- Seals a plastic cover against a robot's upper arm, once on each side: 800 a year.
- Datum: the middle of the cover's first end. X runs to the middle of the second end, 157.5 mm away.
- The cover's edge has a radius of 53 about both ends, joined by shallow hollows of radius 700. Its wall is 2.5 thick where it presses.
- The casting offers a flat land at least 7 wide inside that edge.
- Six screws with 4 mm shanks stand 48.4 from the nearer end's middle: at 180° and ±95° on the first end, at 0° and ±95° on the second.
- Beside each screw, 3.5 to either side along the rim, a 2.2 mm foot of the cover stands on the casting and holds the gap at 1 mm.
- Keeps out grinding dust; the cover comes off for service.

The gap is fixed at 1 mm, so I cut the ring from 1.5 mm foam, which is then squeezed by a third. A steel-rule die cuts outline and holes in one stroke.

The ring is 6 mm wide. Between the screws only the outer 2.5 mm, under the cover's wall, is pressed, but a strip that narrow would stretch and twist while it is laid in place. Six also stays on the 7 mm land.

Each screw and its two feet share one slot, 4.2 × 11.2 mm, laid along the rim. Three separate holes would leave webs of less than half a millimetre. The slot leaves 2.4 mm of foam outside it, so the seal runs on unbroken. Inside, the ring swells to keep 2.2 mm round the slot. There it reaches 8.9 mm in from the edge, so where the land is only 7 wide, up to 1.9 mm of foam hangs over it; the seal runs outside the slot and doesn't rest on that part. The shape is symmetric, so one die serves both sides.

CAD program (CadQuery, mm):

```python
"""Upper arm gasket. The origin is the arm's shoulder joint, so the middle of the first end lies at x = 122.5."""

import math
import cadquery as cq

UPPER_ARM = 280
BELT_CENTRES = 157.5
GASKET_FREE = 1.5
COVER_INSET = 4.6
SHOULDER_D = 4
END_R = 53
WAIST_R = 700
ARM_ENDS = ((UPPER_ARM - BELT_CENTRES, 0), (UPPER_ARM, 0))


def polar(r, angle, centre=(0, 0)):
    return centre[0] + r * math.cos(math.radians(angle)), centre[1] + r * math.sin(math.radians(angle))


def rim_screw(end, angle, inset=COVER_INSET):
    return (*polar(END_R - inset, angle, end), angle)


# x, y and the way in which the screw's notch opens
SCREWS = [
    rim_screw(ARM_ENDS[0], 180),
    rim_screw(ARM_ENDS[0], 95),
    rim_screw(ARM_ENDS[1], 95),
    rim_screw(ARM_ENDS[1], 0),
    rim_screw(ARM_ENDS[0], -95),
    rim_screw(ARM_ENDS[1], -95),
]


def waisted(inset=0):
    """The plate inside the cover's outline: two round ends joined by shallow hollows."""
    (ax, _), (bx, _) = ARM_ENDS
    r = END_R - inset
    reach = END_R + WAIST_R
    middle = (ax + bx) / 2
    lean = math.degrees(math.acos((bx - ax) / 2 / reach))
    tx, ty = polar(r, lean)
    waist = polar(reach, lean)[1] - (WAIST_R + inset)
    return (
        cq.Workplane("XY")
        .moveTo(ax + tx, ty)
        .threePointArc((ax - r, 0), (ax + tx, -ty))
        .threePointArc((middle, -waist), (bx - tx, -ty))
        .threePointArc((bx + r, 0), (bx - tx, ty))
        .threePointArc((middle, waist), (ax + tx, ty))
        .close()
        .extrude(GASKET_FREE)
    )


def slot(screw, d):
    x, y, angle = screw
    return cq.Workplane("XY").pushPoints([(x, y)]).slot2D(7 + d, d, angle + 90).extrude(GASKET_FREE)


def make_gasket():
    """Drawn as cut; the cover squeezes it by a third."""
    gasket = waisted().cut(waisted(6))
    for screw in SCREWS:
        d = SHOULDER_D + 0.2
        gasket = gasket.union(slot(screw, d + 2 * 2.2)).cut(slot(screw, d))
    return gasket.intersect(waisted())


result = make_gasket()
```
